A fixed rod holds the piston of an upside-down air cylinder while a cover with a 25 mm seal slides along it. Its datum is the centre of its foot: there a 46 mm H7 recess, 1.5 mm deep, locates it, M6 screws at (0, ±6.5) reach 10.2 mm up, a 3 mm dowel stands 4 mm high at (7.5, 4.5), and air at 1 MPa arrives in two channels from (±9.1, −16.7) to (±7, −1.4), whose oval seals reach 22 mm from the axis; at the top the piston's 25 mm socket ends at 51 mm, with M4 screws at (0, −6.5) and (0, 5) that reach 9.2 mm down, and an air hole at (−7, −1.4). The other air way must open just under the piston, whose underside is at 47 mm, the stop can pull with 2.6 kN, and the yearly need is 2,000.

The seal needs a hard, smooth rod and the ends need strong threads, so I choose C45, turned, ground, hard chromed and polished. Rod and foot rim are ground in one holding, which keeps the piston centred over the base.

The foot is 46 mm wide and 2.5 mm thick, enough to cover both oval seals. At 2.6 kN the two M6 screws see 2,600 / (2 × 20.1) = 65 MPa and the more loaded M4 screw 2,600 × 6.5 / 11.5 / 8.8 = 167 MPa.

Each air way is drilled 4 mm from the foot and 3.5 mm from the top, so no drill goes deeper than seven diameters. The left way runs through to the piston. The right one leaves by a 3 mm cross hole centred 1.5 mm below the piston, and a pressed ball closes its top. A step at the top, 21 mm across, holds the O-ring that seals rod to piston.

CAD program (CadQuery, mm):

```python
"""Piston rod."""

from math import radians, tan
import cadquery as cq

LIFT = 8  # the sliding cylinder stands this far above its lower stop
EDGE = 0.3  # broken edges
LEAD = 0.5  # lead-in chamfers
RAMP = 1.5  # length of the lead-in that a seal passes
PRESS = 0.03  # interference of a press fit
HSS_POINT = 118
M4 = (4, 0.7, 3.3)
M6 = (6, 1, 5)
M4_DEPTHS = (11, 13.5)
DOWEL_CLOCK = 3.2  # the foot's rim centres the rod, and one dowel clocks it
DOWEL_DRILLED = 5
BASE_T = 7.5
TABLE_GAP = 1.5  # between the fixed housing and the table that the cylinder lifts, at the lower stop
BOSS_H = 4
BOSS_RECESS = 1.5
BODY_H = 60
WAY_D = 3
GLAND_DEPTH = 1.15
ROD_RING_ID = 21
TUBE_GAP = 1  # over the base, closed
TUBE_L = BODY_H + TABLE_GAP - TUBE_GAP
PISTON_H = 11
PISTON_RECESS = 4
PISTON_SCREWS = [(0, -6.5), (0, 5)]  # uneven, so that the piston's air hole can only lie over the rod's
HUB_H = 2
BUMPER_T = 3
ROD_D, ROD_PLAY = 25, 0.06
FOOT_D, FOOT_T, FOOT_PLAY = 46, 2.5, 0.03  # H7/g6
ROD_RELIEF_D, ROD_RELIEF_W = 24.4, 2
ROD_SCREW_PITCH, ROD_SCREW_DEPTHS = 13, (12, 15)
ROD_DOWEL = (7.5, 4.5)
ROD_WAY_X, ROD_WAY_Y = 7, -1.4
FOOT_WAY_D, FOOT_WAY_DEPTH = 4, 28  # each air way is drilled from both ends
TOP_WAY_D, TOP_WAY_DEPTH = 3.5, 24
CROSS_DEPTH = 5.5  # the lowering way leaves by a cross hole under the piston
ROD_PLUG_D, ROD_PLUG_SEAT_DEPTH = 4, 3.2  # a pressed ball closes its top
ROD_PLUG_SEAT_D = ROD_PLUG_D - PRESS
TUBE_Z = BASE_T + TUBE_GAP + LIFT
TABLE_Z = TUBE_Z + TUBE_L
PISTON_Z = TABLE_Z - LIFT - (BUMPER_T - HUB_H) - PISTON_H
ROD_Z = BASE_T + BOSS_H - BOSS_RECESS
ROD_L = PISTON_Z + PISTON_RECESS - ROD_Z
CROSS_Z = ROD_L - PISTON_RECESS - WAY_D / 2
SIDES = (-1, 1)  # extend, retract
ROD_SCREWS = [(0, side * ROD_SCREW_PITCH / 2) for side in SIDES]
ROD_WAYS = [(side * ROD_WAY_X, ROD_WAY_Y) for side in SIDES]
LOWERING_WAY = ROD_WAYS[1]
CROSS_OUT = cq.Vector(ROD_WAY_X, ROD_WAY_Y, 0).normalized()
CROSS_HOLE = cq.Plane(CROSS_OUT * (ROD_D / 2) + cq.Vector(0, 0, CROSS_Z), normal=CROSS_OUT).location


def above(points, z):
    return [cq.Location((x, y, z)) for x, y in points]


def below(points, z=0):
    return [cq.Location((x, y, z), (180, 0, 0)) for x, y in points]


def point_length(d, angle=HSS_POINT):
    return d / 2 / tan(radians(angle / 2))


def turned(points):
    """A turned piece, from (radius, height) corners."""
    return cq.Workplane("XZ").polyline(points).close().revolve(360, (0, 0, 0), (0, 1, 0))


def mouth(d, lead=EDGE):
    """The corners of a hole's chamfered mouth."""
    return [(d / 2 + lead, 0), (d / 2, -lead)]


def drilled_end(d, depth):
    """The corners of a hole's pointed end."""
    return [(d / 2, -depth), (0, -depth - point_length(d))]


def tapped_hole(thread, depths):
    d, _, core = thread
    return turned([(0, 0), *mouth(d), (d / 2, -depths[0]), (core / 2, -depths[0]), *drilled_end(core, depths[1])])


def cut_holes(body, hole, locations):
    return body.cut(cq.Workplane().newObject([hole.val().moved(location) for location in locations]))


ROD_R, FOOT_R = (ROD_D - ROD_PLAY) / 2, (FOOT_D - FOOT_PLAY) / 2
ROD_STEP_Z = ROD_L - GLAND_DEPTH
ROD_TOP = [(ROD_RING_ID / 2, ROD_L), (ROD_RING_ID / 2, ROD_STEP_Z), (ROD_R - LEAD, ROD_STEP_Z)]
ROD_RELIEF = [
    (ROD_R, FOOT_T + ROD_RELIEF_W),
    (ROD_RELIEF_D / 2, FOOT_T + ROD_RELIEF_W),
    (ROD_RELIEF_D / 2, FOOT_T),
]
ROD_FOOT = [(FOOT_R - EDGE, FOOT_T), (FOOT_R, FOOT_T - EDGE), (FOOT_R, EDGE), (FOOT_R - EDGE, 0)]

rod = turned([(0, ROD_L), *ROD_TOP, (ROD_R, ROD_STEP_Z - RAMP), *ROD_RELIEF, *ROD_FOOT, (0, 0)])

rod = cut_holes(rod, tapped_hole(M6, ROD_SCREW_DEPTHS), below(ROD_SCREWS))

dowel_hole = turned([(0, 0), *mouth(DOWEL_CLOCK), *drilled_end(DOWEL_CLOCK, DOWEL_DRILLED)])
rod = cut_holes(rod, dowel_hole, below([ROD_DOWEL]))

foot_way = turned([(0, 0), (FOOT_WAY_D / 2, 0), *drilled_end(FOOT_WAY_D, FOOT_WAY_DEPTH)])
rod = cut_holes(rod, foot_way, below(ROD_WAYS))

top_way = cq.Workplane("XY").circle(TOP_WAY_D / 2).extrude(-TOP_WAY_DEPTH)
rod = cut_holes(rod, top_way, above(ROD_WAYS, ROD_L))

plug_seat = turned(
    [(0, 0), *mouth(ROD_PLUG_SEAT_D), (ROD_PLUG_SEAT_D / 2, -ROD_PLUG_SEAT_DEPTH), (0, -ROD_PLUG_SEAT_DEPTH)]
)
rod = cut_holes(rod, plug_seat, above([LOWERING_WAY], ROD_L))

cross_way = turned([(0, 0), *mouth(WAY_D), *drilled_end(WAY_D, CROSS_DEPTH)])
rod = cut_holes(rod, cross_way, [CROSS_HOLE])

rod = cut_holes(rod, tapped_hole(M4, M4_DEPTHS), above(PISTON_SCREWS, ROD_L))

result = rod
```
